- Closes one end of a hollow hinge pin in a wearable chair, to keep dirt out.
- The pin is aluminium, with a through bore reamed to 12 H7 (12.000 to 12.018 mm) and 49.4 mm long. Each end has a 0.5 mm chamfer.
- Datum: the pin's end face. A moving wall passes about 0.5 mm outside it, so nothing may stand out or work loose toward it.
- Both ends of the pin get the same part, fitted from outside after the pin is in place.
- No load but vibration and small knocks; the pin is held by other means.
- Indoors, with sweat and dust. Removal isn't needed.
- Quantity: 40,000 a year.

With only half a millimetre outside the pin, the plug can have no flange. It has to hold by its fit in the bore and end flush with the pin.

I make it a cup of PA6, open inward. The outside is 12.08 mm, held to ±0.05 mm, so even the smallest, at 12.03 mm, is tight in the largest bore. A solid plug would be stiff and could sink as it cools; the cup's wall of about 1.2 mm gives a little when pressed in, and keeps an even thickness with its 1.2 mm end.

It is 8 mm long, which guides it straight and leaves the two plugs far apart in the bore. A lead-in, 0.3 mm deep and 0.6 mm long, starts it past the pin's chamfer. The cup opens slightly toward its mouth, so that it leaves its core. The mould is parted at the closed face and needs no slides.

The part in FreeCAD (millimetres):

```python
"""Pin plug. A cup that closes each end of the hinge pin; it is pressed flush into the reamed bore, at z = 0."""

import FreeCAD as App
import Part
from FreeCAD import Vector

PRESS = 0.08  # by which the plug is wider than the bore, on the diameter
LEAD = 0.3  # depth of the plug's lead-in, which is twice as long
PIN_BORE = 12
PIN_PLUG_L = 8
PIN_PLUG_WALL = 1.2


def turned(profile):
    points = [Vector(r, 0, z) for r, z in profile]
    face = Part.Face(Part.makePolygon(points + points[:1]))
    return face.revolve(Vector(0, 0, 0), Vector(0, 0, 1), 360)


outer, inner = (PIN_BORE + PRESS) / 2, PIN_BORE / 2 - PIN_PLUG_WALL

result = turned([(0, 0), (outer, 0), (outer, 2 * LEAD - PIN_PLUG_L), (outer - LEAD, -PIN_PLUG_L), (inner + 0.1, -PIN_PLUG_L), (inner, -PIN_PLUG_WALL), (0, -PIN_PLUG_WALL)])
Part.show(result)
```
